A lead screw in a small laboratory slide has its thrust bearings at the motor's end. The other end needs a support that holds it sideways and leaves it free lengthwise.

Datum: the end face of the slide's base; y from its middle, z from the mounting grid.
- Base end: 40 mm wide, from z = 6 to 25. M3 threads at y = ±15, z = 12 and 20, 9 mm deep.
- Screw axis at y = 0, z = 22.
- Bearing 685, 5 x 11 x 5 mm, pressed on the screw's journal. It lies from 0.5 to 5.5 mm beyond the end face.
- Radial load below 5 N, at up to 600 rpm. No thrust.
- The bearing must come out again for service.
- Stay clear of the grid's surface at z = 0.
- Four a year.

Since the bearing must float, its seat is 6 mm deep for a 5 mm bearing, with 0.5 mm free at each side. That covers the screw's growth and the tolerance on its length. A 9 mm hole goes on through the remaining 2 mm, so a stuck bearing can be pushed out from outside. The push lands on its inner ring, as the outer ring lies wholly behind the hole's lip. It goes through the balls, so a bearing that had to be forced out is replaced.

The block is 8 mm thick. M3 x 16 screws then reach 8 mm into the base's 9 mm threads, with their heads on the open outer face.

Its width and foot follow the base. It rises to z = 30, above the base, to leave 2.5 mm of metal over the seat.

Milled 6061 suits a few pieces a year. Seat and screw holes are cut from the inner face in one set-up, which keeps their distance true. That alone doesn't make the screw run parallel to the rails, because the 3.4 mm holes leave the M3 screws 0.2 mm of play each way. So the block goes on loosely, the slide's nut is run towards this end to hold the screw in line, and only then are the four screws tightened.

The model, in CadQuery:

```python
"""End block."""

import cadquery as cq

LEAD_IN, CORNER_R = 0.4, 1
CLEARANCE = {1.6: 2, 2: 2.4, 2.5: 2.9, 3: 3.4, 6: 6.6}

AXIS_Z = 22
STAGE_W = 40
STAGE_FOOT_T = 6
WALL_Y = 15
BEARING_D = 11
BEARING_W = 5
BEARING_LIP = 9
END_T, END_TOP, END_SCREW_Z = 8, 30, (12, 20)

end = (
    cq.Workplane("YZ")
    .center(0, (STAGE_FOOT_T + END_TOP) / 2)
    .rect(STAGE_W, END_TOP - STAGE_FOOT_T)
    .extrude(-END_T)
    .edges("|X")
    .fillet(CORNER_R)
)

# Push-out hole
end = end.cut(cq.Workplane("YZ").center(0, AXIS_Z).circle(BEARING_LIP / 2).extrude(-END_T))

# Seat of the floating 685 bearing
end = end.cut(cq.Workplane("YZ").center(0, AXIS_Z).circle(BEARING_D / 2).extrude(-(BEARING_W + 1)))
end = end.faces(">X").edges("%CIRCLE").edges(cq.selectors.RadiusNthSelector(-1)).chamfer(LEAD_IN)

# Screw holes
end = end.cut(
    cq.Workplane("YZ")
    .pushPoints([(y, z) for y in (-WALL_Y, WALL_Y) for z in END_SCREW_Z])
    .circle(CLEARANCE[3] / 2)
    .extrude(-END_T)
)

result = end
```
